- Front ground roller of a rubber track, where the belt comes down from the idler.
- Turns on a fixed stainless axle, 15.8 mm across, between two frame plates 146 mm apart.
- Axle centre 64 mm above ground; the track's inner surface runs at 28 mm.
- The track has two rows of guide horns, 16 mm high. They fill the middle 54 mm of its width and must pass freely.
- Track speed up to 0.42 m/s.
- Load: about 240 N when the weight is spread evenly; 3.6 kN for moments, when the machine tips over an edge onto its two front rollers.
- The belt turns through 62° round the roller, so its pull comes on top when the machine backs, or brakes as it runs forward: 1.6 kN at the drive's rated torque, 4.3 kN for moments at its peak.
- Grit, water and oil; nobody greases it.
- Twenty a year.

With no grease and plenty of water, I want a roller that is its own bearing. Acetal runs dry on stainless steel and doesn't rust. It is turned from 75 mm bar.

The axle's height over the belt fixes the diameter at 72 mm. The length is 145 mm, which leaves 0.5 mm to each plate. The bore is 16 mm, 0.2 mm over the axle.

The bore is loaded only under the two lands that carry the belt, 85 mm in all. When the machine backs off an edge at full pull, it carries at most (3,600 + 4,300) / (15.8 × 85) = 5.9 N/mm², which acetal stands for moments. The evenly spread weight alone gives 0.2.

Backing at the rated torque gives (240 + 1,600) / (15.8 × 85) = 1.4 N/mm², and at full speed the surfaces slide at about 0.09 m/s. That makes 0.13 N/mm² · m/s, more than the 0.1 or so that plain acetal bears dry for long. Plain acetal therefore falls short on long, steep climbs in reverse and descents forward. The bar must be PTFE-filled acetal, which bears about 0.2 dry.

A waist 60 mm wide and 24 mm across lets the horns pass, with 3 mm to spare on each side and 8 mm under their tips. It leaves 4 mm of wall round the axle. The two lands beside it carry the belt.

The part in FreeCAD (millimetres):

```python
"""Lead roller, drawn round z with its middle at the origin. LEAD_ROLLER holds its place along the machine, its axle's height above ground and its radius."""

import FreeCAD as App
import Part
from FreeCAD import Vector


def turn(profile):
    """Revolves a profile of (radius, z)."""
    points = [Vector(x, 0, z) for x, z in profile]
    half = Part.Face(Part.makePolygon(points + points[:1]))
    return half.revolve(Vector(0, 0, 0), Vector(0, 0, 1), 360)


BELT_T = 13
LUG_HIGH = 15
LEAD_ROLLER = (-184, BELT_T + LUG_HIGH + 36, 36)
FRAME_GAP = 146
AXLE_D = 16
HORN_GAP = 26
HORN_WIDE = 14
WHEEL_GAP = HORN_GAP + 2 * HORN_WIDE + 6
ROLLER_WAIST = 24


def roller_profile(r):
    end, bore = FRAME_GAP / 2 - 0.5, AXLE_D / 2
    half = [(ROLLER_WAIST / 2, WHEEL_GAP / 2), (r - 1, WHEEL_GAP / 2), (r, WHEEL_GAP / 2 + 1), (r, end - 2), (r - 2, end), (bore + 0.5, end), (bore, end - 0.5)]
    return [(x, -z) for x, z in reversed(half)] + half


result = turn(roller_profile(LEAD_ROLLER[2]))
Part.show(result)
```
